The last axis of a robot's wrist is a cartridge, and this is its front housing, which joins the output bearing to the reducer. All positions lie along the axis from the wrist's centre, outward. The wrist body has a 64 mm bore up to 29.5 mm, then 68.2, and seats the cartridge at its rear end. A motor housing, 64 outside with a 50 mm bore, ends at 16.5 and is held by three M3 screws on a 57 mm circle. The reducer's fixed ring, 50 x 6, lies from 14.5 to 20.5, with six M3 screws on a 44 mm circle; its turning cup is 35.3 across and ends in a flange at 39. The crossed-roller bearing, 30 x 55 x 10, sits from 41 to 51, under a retainer with six M3 screws on a 61.5 mm circle. The payload of 10 kg hangs 119 mm beyond the bearing and up to 50 off its axis; the peak torque is 28 N m. Forty cartridges a year.

Reducer and output bearing must share one axis, so both seats are bored in one turned piece of aluminium 6061.

The fixed ring sits 4 deep here; its other 2 stand out and centre the motor housing, which saves a separate spigot. The cup turns in a 38 bore with 1.35 of air. Ahead of it the bore opens to 47, which leaves a shoulder for the bearing's outer ring and keeps clear of the inner one.

Outside, the housing is 64 where it slides into the wrist body and 68 from 30 outward. The step stays 0.5 clear of the body's, so that it can't hold the cartridge off its rear seat, and gives the bearing a wall of 6.5, with the retainer's M3 threads in its middle.

The bearing's seat is 9.95 deep, so that a ring of the full 10 stands 0.05 proud and the retainer clamps it. In a seat of the full 10 the retainer would land on the housing, and a ring that is 0.1 narrow, as bearing tolerances allow, would be loose by as much. The front face is therefore turned to suit the measured ring: to 50.95 for one of the full 10, to 50.85 for one of 9.9.

The payload tilts the bearing with up to 98 × √(0.119² + 0.05²) = 12.7 N m. At 28 N m each of the ring's six screws takes 28 / (6 × 0.022) = 212 N, which friction under an M3 head can carry. The same torque leaves through the three screws to the motor housing, with 28 / (3 × 0.0285) = 327 N each. At a friction of 0.15 an M3 of class 8.8, tightened to 2.2 kN, holds 330 N, which leaves no margin; these three must be of class 12.9, which at 3.5 kN hold 525 N each.

The part in FreeCAD (millimetres):

```python
"""Turn housing."""

import FreeCAD as App
import Part
from FreeCAD import Vector
from math import cos, radians, sin

FIT = 0.04  # off the spigot that enters a bore
PITCH = {2.5: 0.45, 3: 0.5, 4: 0.7, 5: 0.8, 6: 1, 8: 1.25, 10: 1.5, 12: 1.75, 16: 2}
UP, DOWN = Vector(0, 0, 1), Vector(0, 0, -1)


def polar(r, angle):
    return r * cos(radians(angle)), r * sin(radians(angle))


def circle_of(pcd, count, start=0):
    return [polar(pcd / 2, start + 360 * k / count) for k in range(count)]


def up(z, points=((0, 0),)):
    """Places on a face that looks up."""
    return [(Vector(x, y, z), UP) for x, y in points]


def down(z, points=((0, 0),)):
    """Places on a face that looks down."""
    return [(Vector(x, y, z), DOWN) for x, y in points]


def half_section(*steps):
    """Half the section of a round piece about z, from corners (diameter, z) or (diameter, z, chamfer)."""
    points, broken = [Vector(step[0] / 2, 0, step[1]) for step in steps], []
    for k, (point, step) in enumerate(zip(points, steps)):
        neighbours = points[k - 1], points[(k + 1) % len(points)]
        broken += [point + (other - point).normalize() * step[2] for other in neighbours] if any(step[2:]) else [point]
    return Part.Face(Part.makePolygon(broken + [broken[0]]))


def holes(places, *steps):
    """Tools for holes from their steps (diameter, depth); each tool starts just clear of the face."""
    return [Part.makeCylinder(d / 2, depth + 0.2, point + normal * 0.2, normal * -1)
            for point, normal in places for d, depth in steps]


def tap(places, m, depth):
    """A blind thread, with its core drilled three pitches deeper."""
    return holes(places, (m, depth), (m - PITCH[m], depth + 3 * PITCH[m]))


TURN_BEARING = (30, 55, 10)
TURN_D = 64
TURN_BOSS_D = 68
TURN_BOSS_Z = 30
TURN_JOINT = 16.5
TURN_BEARING_Z = 41
SPLINE_Z, SPLINE_W, SPLINE_D, CUP_FACE = 14.5, 6, 50, 39  # strain wave cup set 14
SPLINE_SCREWS = circle_of(44, 6, 15)
RETAINER_SCREWS = circle_of(61.5, 6)
TURN_TIES = circle_of(57, 3, 0)
RETAINER_Z = TURN_BEARING_Z + TURN_BEARING[2]
RING_PROUD = 0.05  # of the front face, so that the retainer clamps the bearing's outer ring
TURN_FRONT = RETAINER_Z - RING_PROUD  # for a ring of full width; turned to suit the measured one


def make_turn_housing():
    seat = SPLINE_Z + SPLINE_W
    section = half_section((SPLINE_D, TURN_JOINT, 0.3), (TURN_D - FIT, TURN_JOINT, 0.5), (TURN_D - FIT, TURN_BOSS_Z), (TURN_BOSS_D, TURN_BOSS_Z, 0.3), (TURN_BOSS_D, TURN_FRONT, 0.3),
                           (TURN_BEARING[1], TURN_FRONT, 0.3), (TURN_BEARING[1], TURN_BEARING_Z), (47, TURN_BEARING_Z), (47, CUP_FACE - 1), (38, CUP_FACE - 1), (38, seat), (SPLINE_D, seat))
    housing = section.revolve(Vector(0, 0, 0), Vector(0, 0, 1), 360)
    tools = tap(down(seat, SPLINE_SCREWS), 3, 7.5)
    tools += tap(down(TURN_JOINT, TURN_TIES), 3, 11)
    tools += tap(up(TURN_FRONT, RETAINER_SCREWS), 3, 8.5)
    return housing.cut(tools).removeSplitter()


result = make_turn_housing()
Part.show(result)
```
